A massage chair uses one soft tread in three places: on four rollers that press a user's back through cloth, on two transport wheels and on two wheels under the footrest, which makes 16,000 a year. It goes on a nylon hub 24.6 mm wide, whose rim is 36.0 mm across in the middle and 35.6 mm at the ends, and which turns between two faces 25 mm apart. A back roller presses with up to 300 N, a transport wheel carries 700 N while the chair is tipped and rolled over indoor floors, and the transport wheel's axle is 31 mm above the floor when the chair stands, at which time the tread must not touch.

The tread has to feel soft on a back and still roll a chair, so I mould it in natural rubber as a plain ring. At 16,000 a year one tool for all three uses pays.

The outside diameter is 55 mm as moulded, and grows to about 55.8 mm when the ring is stretched over its hub. With the axle at 31 mm, that leaves about 3.1 mm under the transport wheels when the chair stands.

The bore is 34.8 mm for a 36 mm hub. The ring is stretched by about 3 per cent and grips without glue. The hub's slightly crowned rim doesn't centre it, since a stretched ring tends toward the smaller diameter, but the slope is under 1° and the rubber's friction holds the ring on it. This leaves 10 mm of rubber.

The ring is 23 mm wide, 0.8 mm short of the hub's ends on each side, so the rubber can't rub on the faces beside it. Both outer edges have an 8 mm radius. A square edge would dig in as the roller sweeps sideways over the back; 7 mm of flat tread remains.

CAD program (FreeCAD, mm):

```python
"""Roller tyre."""

import FreeCAD as App
import Part
from FreeCAD import Vector

AXLE_L = 25
ROLLER_D = 55
ROLLER_HUB_D = 36

half, r = AXLE_L / 2 - 1, ROLLER_HUB_D / 2 - 0.6

tyre = Part.makeCylinder(ROLLER_D / 2, 2 * half, Vector(0, 0, -half))
rims = [e for e in tyre.Edges if isinstance(e.Curve, Part.Circle)]
tyre = tyre.makeFillet(8, rims)
bore = Part.makeCylinder(r, 2 * half + 2, Vector(0, 0, -half - 1))

result = tyre.cut(bore)
Part.show(result)
```
